Four identical springs in series load the balls of a torque-limiting clutch.
- They surround an 18.99 mm shaft, which guides them, and drop in through a thread with a 31.9 mm core.
- A flat washer lies behind the stack and a flat nut in front. Both can take load out to a diameter of 31 mm.
- At the middle setting the stack is 6.4 mm high and pushes with about 490 N.
- The nut can compress it 0.8 mm more, and each slip of the clutch another 0.93 mm. The force must then stay below 1,300 N.
- No spring may use more than 80% of its full travel.
- Greased, loaded in rapid pulses during slip. 40,000 a year.

The travel is short and the force high, which suits a coned disc blanked from spring steel strip, pressed to shape and hardened.

The hole of 19.3 mm runs on the shaft with 0.15 mm all round. The outside of 30.5 mm leaves 0.7 mm to the thread's core.

With 1 mm of thickness and a 0.8 mm cone, each disc is 1.8 mm high and sits at 1.6 mm. The force is 1,726 × s × [(0.8 − s)(0.8 − s/2) + 1] N, with s in mm:
- at rest, s = 0.20 mm: 490 N
- nut fully in and clutch slipping, s = 0.63 mm: 1,180 N, at 79% of the travel

The section is a plain sloped rectangle of one thickness. The discs face alternate ways, with the end ones touching by their outer rims.

The model, in FreeCAD:

```python
"""Disc spring."""

import FreeCAD as App
import Part
from FreeCAD import Vector

DISC_D = 30.5
DISC_BORE = 19.3
DISC_T = 1
DISC_CONE = 0.8
DISC_H = DISC_T + DISC_CONE

# Drawn unloaded, so it stands into the next piece by its preload; fitted, it lies flatter
r, bore, half = DISC_D / 2, DISC_BORE / 2, DISC_H / 2
profile = Part.makePolygon([
    Vector(r, 0, -half),
    Vector(r, 0, DISC_T - half),
    Vector(bore, 0, half),
    Vector(bore, 0, half - DISC_T),
    Vector(r, 0, -half),
])
disc = Part.Face(profile).revolve(Vector(0, 0, 0), Vector(0, 0, 1), 360)

result = disc
Part.show(result)
```
